The tilt hinge of a small model outboard is held by friction, and this part carries the spring force to it. We need one a year.

The parts sit on an M3 screw. Measured outward from the side face of the tilting nylon head: a fixed bracket cheek begins at 0.5 mm and ends at 2.5 mm, with a 5.3 mm hole. Outside it comes a wave washer, 7 mm across with a 3.2 mm hole, then the nut. The washer presses with 60 N, and all of that must reach the head; none may go into the cheek. The part has to follow as the faces wear. The head turns 60 degrees against it by hand, now and then, in fresh water and spray.

To pass the cheek without loading it, the force goes through a sleeve that slides in the cheek's hole. The sleeve is 5 mm across in a 5.3 mm hole and 3 mm long. The cheek ends 2.5 mm from the head, so the flange stands 0.5 mm clear of it, and that is the travel left for wear.

The flange is 7 mm across, the same as the wave washer, and 0.7 mm thick. The bore is 3.2 mm, free on the M3 screw. A 0.3 mm chamfer leads the sleeve into the cheek. The remaining end face is a ring from 3.2 to 4.4 mm, about 7.2 mm², so the nylon sees 60 / 7.2 = 8.4 MPa.

Free-cutting brass does not rust and slides well on nylon. Sleeve, flange and bore are turned from bar in one chucking, which keeps them true to each other.

CAD program (CadQuery, mm):

```python
"""Pivot sleeve. Leads the wave washer's force past the port cheek to the head; z = 0 bears on the head"""

import cadquery as cq

TURNED_EDGE = 0.3
PIVOT_HOLE = 3.2
SLEEVE_D, SLEEVE_L, SLEEVE_FLANGE = 5, 3, 0.7  # slides in the port cheek
WAVE_D = 7

result = (
    cq.Workplane("XY")
    .circle(SLEEVE_D / 2)
    .extrude(SLEEVE_L)
    .faces("<Z")
    .edges()
    .chamfer(TURNED_EDGE)
    .faces(">Z")
    .workplane()
    .circle(WAVE_D / 2)
    .extrude(SLEEVE_FLANGE)
    .faces(">Z")
    .workplane()
    .hole(PIVOT_HOLE)
)
```
